It holds worm and motor bracket of a rotary stage and slides to set the mesh. Origin: worm axis, beside the wheel's axis; x away from the wheel, y toward the motor, z up; mm.
- Worm 13.8 across, thread 18 long. Bearings 5×16×5, outer faces at y ±27, loaded from -y by an M17×1 plug.
- Wheel 46.2 across, axis x -29; coaxial cover 48 across, up to z -4.5.
- Pocket 26.1 high: end y -34, rounded 5 into roof and floor, wall x -11.5, from y 13 x -26.5, open side x 21. Two M3×10 stops set on the wall, keyed from +x; an M3 screw at y -11, z 10.5 presses on the beam's +x side and holds them there.
- Screws: M4 from above, x -14.5/15.5, y 25.5/37.5, 6 deep; M3 from -y, x ±8.5, z ±7, 5.3 deep.
- Bracket: face y 42, bore 22; M3 at x -23.2, z ±8; one driven from here at x 16, z -5.
- Coupling 16 across from y 36, set screw y 39.5, keyed from +x.
- Thrust 133 N. 300 yearly.

Both worm bearings must line up, so they share one 16 mm bore, cut in a single set-up from the -y end. It stops at a 13 mm shoulder at y 27. The bearings pass the M17 × 1 thread at its mouth only if its core is bored to 16.1 mm, still within tolerance.

The body is milled from 6061-T6: a beam 22 × 26 mm, with a wider head for the bracket. On the wheel's side the beam is cut back to x -4 over 36 mm, which lets the teeth reach the worm.

The head's inner corner would run into the 48 mm cover. A 9 × 3.5 mm cut clears it by 0.4 mm.

The two stops act at z 10 and 10.5, close under the top face on which the carrier slides, so they tip it little. A 21.99 mm spigot centres the bracket, and a 3.4 mm hole from +x admits the key for the coupling's screw.

The model, in build123d:

```python
"""Worm carrier."""

from math import radians, tan
from build123d import *

PITCH = {3: 0.5, 4: 0.7, 17: 1, 44: 1}
CLEAR = {3: 3.4, 4: 4.5}  # clearance holes
BREAK = 0.3  # broken edges
SLIP = 0.01  # least play of a register, taken off the spigot
POINT = 118  # drill point
MODULE = 0.5
TEETH = 90
WORM_PD = 13
WHEEL_PD = MODULE * TEETH
AXIS_X = (WHEEL_PD + WORM_PD) / 2
SMALL_OD = 16
CLAMP_X, CLAMP_Y, CLAMP_PITCH = (14.5, 44.5), 31.5, 12  # middles of the pairs of M4 screws, x from the wheel's axis
END_PITCH_X, END_PITCH_Z = 17, 14  # screws into the carrier's far end
END_CBORE = 6.5
CARRIER_H, BEAM_W = 26, 22
CARRIER_END, HEAD_Y, CARRIER_FACE = -34, 21.5, 42
HEAD_LEFT, HEAD_RIGHT, HEAD_R = -26, 20.5, 5
HEAD_CORNER = (9, 3.5)  # clears the wheel and the bottom cover
END_R = 6  # clears the pocket's corners
RELIEF_X, RELIEF_L = -4, 36  # opens the bore to the wheel
SEAT_Y = 27  # outer faces of the worm's bearings
SHOULDER_BORE, COUPLING_BORE, COUPLING_BORE_Y = 13, 18, 33
PLUG_THREAD, PLUG_TAPPED = 17, 6.5
SPIGOT_H = 2
BRACKET_SCREW, BRACKET_GRIP = (16, -5), 14  # x and z, and metal under its head; it is reached from the pocket's open side
MESH_Z = 10.5  # the mesh screws act close under the roof, on which the carrier slides
GRUBS = [(-BEAM_W / 2, -21.5, MESH_Z, 3.2), (HEAD_LEFT, CLAMP_Y, MESH_Z - 0.5, 4)]  # the two stops: face x, y, z, key hole
GRUB_L = 10
M3_TAPPED, M3_DRILLED = 7, 9
FLANGE_TAPPED, FLANGE_DRILLED = 6.5, 8
M4_TAPPED, M4_DRILLED = 7.2, 8.7
MOTOR_S = 42
PILOT_D = 22
FLUTE_PITCH = 8
FLUTE_R = 4.2
FLUTE_DEPTH = 2
FLUTE_X = FLUTE_DEPTH - FLUTE_R - MOTOR_S / 2
FLANGE_SCREWS = [(FLUTE_X, side * FLUTE_PITCH) for side in (-1, 1)]  # in line with grooves along the bracket's side, where a key passes the motor
COUPLING_L = 23
COUPLING_Y = 36
HUB_L = 7
SET_SCREW_Y = (COUPLING_Y + HUB_L / 2, COUPLING_Y + COUPLING_L - HUB_L / 2)
CLAMP_SCREWS = [(x, CLAMP_Y + side * CLAMP_PITCH / 2) for x in CLAMP_X for side in (-1, 1)]
END_SCREWS = [(i * END_PITCH_X / 2, k * END_PITCH_Z / 2) for i in (-1, 1) for k in (-1, 1)]
UP = (Align.CENTER, Align.CENTER, Align.MIN)


def section(*corners):
    """Half section of a round piece, from (diameter, height) corners."""
    return Plane.XZ * Face(Wire.make_polygon([(d / 2, z) for d, z in corners]))


def point_length(d):
    return d / 2 / tan(radians(POINT / 2))


def facing(origin, way):
    """A place whose z points that way."""
    return Location(Plane(origin, z_dir=way))


class DrilledHole(BasePartObject):
    """Blind hole that ends in the drill's point."""

    def __init__(self, d, depth):
        outline = section((0, 0), (d, 0), (d, -depth), (0, -depth - point_length(d)))
        super().__init__(Solid.revolve(outline, 360, Axis.Z), mode=Mode.SUBTRACT)


class TappedHole(BasePartObject):
    """Blind thread, with the tap drill's hole under it."""

    def __init__(self, d, tapped, drilled):
        core = d - PITCH[d]
        outline = section((0, 0), (d, 0), (d, -tapped), (core, -tapped), (core, -drilled), (0, -drilled - point_length(core)))
        super().__init__(Solid.revolve(outline, 360, Axis.Z), mode=Mode.SUBTRACT)


def carrier_outline():
    half = BEAM_W / 2
    with BuildSketch(mode=Mode.PRIVATE) as outline:
        Polygon((-half, CARRIER_END), (half, CARRIER_END), (half, HEAD_Y), (HEAD_RIGHT, HEAD_Y), (HEAD_RIGHT, CARRIER_FACE),
                (HEAD_LEFT, CARRIER_FACE), (HEAD_LEFT, HEAD_Y + HEAD_CORNER[1]), (HEAD_LEFT + HEAD_CORNER[0], HEAD_Y), (-half, HEAD_Y), align=None)
        fillet([v for v in outline.vertices() if abs(v.X) == half and v.Y == HEAD_Y], HEAD_R)
    return outline.sketch


with BuildPart() as carrier:
    extrude(carrier_outline(), amount=CARRIER_H / 2, both=True)
    fillet(carrier.edges().filter_by(Axis.X).group_by(Axis.Y)[0], END_R)
    # Spigot for the bracket
    with Locations(facing((0, CARRIER_FACE, 0), (0, 1, 0))):
        Cylinder((PILOT_D - SLIP) / 2, SPIGOT_H, align=UP)
    chamfer(carrier.edges().filter_by(GeomType.CIRCLE).sort_by(Axis.Y)[-1], BREAK)
    # Plug thread, one seat for both bearings, their shoulder, room for the coupling
    tapped, tip = CARRIER_END + PLUG_TAPPED, CARRIER_FACE + SPIGOT_H
    bore = section((0, CARRIER_END), (PLUG_THREAD, CARRIER_END), (PLUG_THREAD, tapped), (SMALL_OD, tapped), (SMALL_OD, SEAT_Y),
                   (SHOULDER_BORE, SEAT_Y), (SHOULDER_BORE, COUPLING_BORE_Y), (COUPLING_BORE, COUPLING_BORE_Y), (COUPLING_BORE, tip), (0, tip))
    revolve(Rot(X=-90) * bore, Axis.Y, mode=Mode.SUBTRACT)
    with Locations((RELIEF_X, 0, 0)):
        Box(BEAM_W, RELIEF_L, CARRIER_H, align=(Align.MAX, Align.CENTER, Align.CENTER), mode=Mode.SUBTRACT)
    with Locations(*[(x - AXIS_X, y, CARRIER_H / 2) for x, y in CLAMP_SCREWS]):
        TappedHole(4, M4_TAPPED, M4_DRILLED)
    with Locations(*[facing((x, CARRIER_END, z), (0, -1, 0)) for x, z in END_SCREWS]):
        TappedHole(3, M3_TAPPED, M3_DRILLED)
    # The bracket's three screws
    with Locations(*[facing((x, CARRIER_FACE, z), (0, 1, 0)) for x, z in FLANGE_SCREWS]):
        TappedHole(3, FLANGE_TAPPED, FLANGE_DRILLED)
    with Locations(facing((BRACKET_SCREW[0], 0, BRACKET_SCREW[1]), (0, -1, 0))):
        CounterBoreHole(CLEAR[3] / 2, END_CBORE / 2, CARRIER_FACE - BRACKET_GRIP)
    # The coupling's set screw and the mesh stops are reached from the open side
    with Locations(facing((0, SET_SCREW_Y[0], 0), (1, 0, 0))):
        Cylinder(CLEAR[3] / 2, HEAD_RIGHT, align=UP, mode=Mode.SUBTRACT)
    for x, y, z, key_hole in GRUBS:
        with Locations(facing((x, y, z), (1, 0, 0))):
            Cylinder(3 / 2, HEAD_RIGHT - x, align=UP, mode=Mode.SUBTRACT)  # M3
        with Locations(facing((HEAD_RIGHT, y, z), (1, 0, 0))):
            DrilledHole(key_hole, HEAD_RIGHT - x - GRUB_L)

result = carrier.part
```
